- Conductor of a six-pole induction motor's rotor, 0.75 kW at about 1,135 rpm: bars through a steel core, joined at both ends.
- Datum: the rotor's axis and each end face of the core.
- Core: 75.5 mm across and 140 mm long, on a shaft of 32 mm. It has 28 closed slots, from 23.2 to 37.25 mm off the axis, 1.6 mm wide at the inner end and 4 mm at the outer, about 39 mm² each.
- Room at each end: a fixed bearing boss starts 12 mm from the core. The stator's end turns begin at 79 mm across.
- The bars must not loosen in service.
- Hot gear oil all round.
- Volume: 600 a year.

The bars must fill closed slots 140 mm long, so the cage is die cast straight into the core. Bars and end rings become one piece, with no joints to loosen. A380 fills the narrow slots well. It conducts worse than pure aluminium, which costs some slip and rotor heat, to be checked on the first motor.

The end rings are the free part. Each runs from 43 to 75 mm across at its foot, so it covers the full height of every bar and stays inside the core's outside. It is 7 mm high and leaves 5 mm to the bearing boss.

In a six-pole rotor with 28 bars, the ring carries 1 / (2 sin(3 × 180° / 28)) = 1.5 times a bar's current. Its section is about 107 mm², 2.7 times a bar's, so the rings run cooler than the bars. Sides drafted by 5 degrees and 1.5 mm fillets let it leave the die.

The model, in build123d:

```python
"""Rotor cage. z runs along the rotor's axis from the middle of the core, whose end faces are at z = 70 and -70."""

from build123d import *

CORE_L = 140
BARS, BAR_IN, BAR_OUT = 28, (24, 0.8), (35.25, 2)  # radius of the place, radius of the end
CAGE_BORE, CAGE_D, CAGE_L = 43, 75, 7


def bar_shape():
    with BuildSketch() as bar:
        (x0, r0), (x1, r1) = BAR_IN, BAR_OUT
        with BuildLine():
            Line((x0, r0), (x1, r1))
            ThreePointArc((x1, r1), (x1 + r1, 0), (x1, -r1))
            Line((x1, -r1), (x0, -r0))
            ThreePointArc((x0, -r0), (x0 - r0, 0), (x0, r0))
        make_face()
    return bar.sketch


with BuildPart() as cage:
    with BuildSketch(Plane.XZ) as end_ring, Locations(((CAGE_BORE + CAGE_D) / 4, CORE_L / 2)):
        Trapezoid((CAGE_D - CAGE_BORE) / 2, CAGE_L, 85, align=(Align.CENTER, Align.MIN))
        fillet(end_ring.vertices().group_by(Axis.Y)[-1], 1.5)
    revolve(axis=Axis.Z)
    mirror(about=Plane.XY)
    with BuildSketch(), PolarLocations(0, BARS):
        add(bar_shape())
    extrude(amount=CORE_L / 2, both=True)

result = cage.part
```
